- Service lid over a motor in a robot's forearm, carried at the far end of the arm, where every gram loads the joints.
- Seat: a recess 143.2 × 75.2 mm with 5.6 mm corner radii, 1.5 mm deep, with a flat floor.
- In the middle of the floor is a 116 × 54 mm window to be closed.
- M5 threads stand on a centred 128 × 58 mm rectangle.
- A rubber gasket 0.5 mm thick lies between; it loses a fifth when tightened.
- Dust and oil mist outside. The motor is 14 mm below the seat and doesn't touch.
- 1,500 a year.

Mass decides the material. At 142 × 74 × 2 mm the lid weighs about 56 g in aluminium 5052, against 165 g in steel. It is flat, so laser cutting gives the finished shape, and powder coating protects it.

The outline is 0.6 mm smaller than the recess on every side, with 5 mm corners to match. That is enough for the paint and for the spread in the recess, and the lid still can't be fitted askew.

Four 5.5 mm holes take the M5 screws. They lie 7 to 8 mm in from the edges, over the solid border between the window and the recess wall, so they press on the gasket and not on open space.

With the gasket squeezed to 0.4 mm, the lid's outer face stands 0.9 mm proud of the forearm. That leaves an edge to lift it by.

The part in build123d (millimetres):

```python
"""Forearm motor cover. Its middle is at x = -214, y = 0, since x counts from the wrist's centre; z = 0 is the face on the gasket."""

from math import dist, radians, sin, tan
from typing import NamedTuple
from build123d import *

LEAD_IN = 0.5  # chamfer at the mouth of a seat
DRILL_POINT = 140
BRACKET_T = 2
TAP_DRILL = {3: 2.5, 4: 3.3, 5: 4.2, 6: 5.0, 8: 6.8, 10: 8.5, 12: 10.2, 20: 18.5}
CLEARANCE = {3: 3.4, 4: 4.5, 5: 5.5, 6: 6.6, 8: 9, 10: 11, 12: 13.5, 16: 18}  # ISO 273
WAY = {"+X": (1, 0, 0), "-X": (-1, 0, 0), "+Y": (0, 1, 0), "-Y": (0, -1, 0), "+Z": (0, 0, 1), "-Z": (0, 0, -1)}
MIDDLE = (0, 0)
CUT = Mode.SUBTRACT


def corners(u0, u1, v0, v1):
    return [(u0, v0), (u1, v0), (u1, v1), (u0, v1)]


def rounded(points, radius):
    return [(*p, radius) for p in points]


def outline(points, radius=0):
    """A polygon with rounded corners; a third number on a point is its own radius."""
    turns = []
    for k, point in enumerate(points):
        before, here, after = (Vector(p[:2]) for p in (points[k - 1], point, points[(k + 1) % len(points)]))
        r = point[2] if len(point) > 2 else radius
        a, b = (before - here).normalized(), (after - here).normalized()
        half = radians(a.get_angle(b)) / 2
        turns.append([here + a * (r / tan(half)), here + (a + b).normalized() * (r / sin(half) - r),
                      here + b * (r / tan(half))] if r else [here])
    edges = []
    for turn, following in zip(turns, turns[1:] + turns[:1]):
        if len(turn) == 3:
            edges.append(Edge.make_three_point_arc(*turn))
        edges.append(Edge.make_line(turn[-1], following[0]))
    return Face(Wire(edges))


def disc(d, centre=MIDDLE):
    return Pos(*centre) * Face(Wire.make_circle(d / 2))


def across(axis, at):
    """The sketch plane across an axis. Its coordinates are (y, z), (x, z) or (x, y)."""
    return {"X": Plane.YZ.offset(at), "Y": Plane.XZ.offset(-at), "Z": Plane.XY.offset(at)}[axis]


def prism(sketch, axis, start, end, edge=0):
    """A sketch extruded along an axis; `edge` rounds the rim at its end."""
    run = Vector(WAY["+" + axis]) * (end - start)
    solid = Solid.extrude(across(axis, start) * sketch, run)
    return solid.fillet(edge, solid.faces().sort_by(Axis((0, 0, 0), run))[-1].edges()) if edge else solid


def revolved(profile, radius=0):
    """A solid of revolution about z, from (radius, z) points."""
    return Solid.revolve(Plane.XZ * outline(profile, radius), 360, Axis.Z)


def hole_profile(cut):
    r = cut.d / 2
    if cut.kind in ("bore", "spot"):
        return [(0, 0), (0, -cut.depth), (r, -cut.depth), (r, 0)]
    if cut.kind == "seat":
        return [(0, 0), (0, -cut.depth), (r, -cut.depth), (r, -LEAD_IN), (r + LEAD_IN, 0)]
    pilot = {"tap": TAP_DRILL.get(cut.d), "ream": cut.d - 0.2, "drill": cut.d}[cut.kind] / 2
    point = [(0, 0), (0, -cut.drill_depth - pilot / tan(radians(DRILL_POINT / 2))), (pilot, -cut.drill_depth)]
    return point + ([(r, 0)] if pilot == r else [(pilot, -cut.depth), (r, -cut.depth), (r, 0)])


def machine(cuts):
    """Takes each machined feature from the part that is being built."""
    tools = []
    for cut in cuts:
        if cut.sketch:
            tools.append(prism(cut.sketch, cut.way[1], cut.level, cut.floor))
        else:
            tools += cut.places * revolved(hole_profile(cut))
    if tools:
        add(tools, mode=CUT)


class Wall(NamedTuple):
    """A flat of a sheet-metal piece: its outline, round holes as (diameter, points), windows and flanges."""

    edge: list
    holes: list = ()
    windows: list = ()
    flanges: list = ()


def wall_sketch(wall):
    openings = [disc(d, p) for d, points in wall.holes for p in points] + list(wall.windows)
    edge = wall.edge if isinstance(wall.edge, Face) else outline(wall.edge)
    return Face(edge.outer_wire(), [opening.outer_wire() for opening in openings])


def sheet(wall, t, place=Location()):
    """Adds a wall, and each of its flanges on a bend."""
    add(place * prism(wall_sketch(wall), "Z", 0, t))
    for flange in wall.flanges:
        section = Plane.XZ * outline(corners(0, dist(flange.a, flange.b), 0, t))
        hinge = Axis((0, 0, flange.pivot(t)), (flange.angle, 0, 0))
        add(place * flange.root * Solid.revolve(section, abs(flange.angle), hinge))
        sheet(flange.wall, t, place * flange.place(t))


MID_COVER = corners(-285, -143, -37, 37)
MID_COVER_SCREWS = corners(-278, -150, -29, 29)
MOTOR_COVER = Wall(rounded(MID_COVER, 5), [(CLEARANCE[5], MID_COVER_SCREWS)])
wall = MOTOR_COVER
t = BRACKET_T
cuts = ()

with BuildPart() as part:
    sheet(wall, t)
    machine(cuts)

result = part.part
```
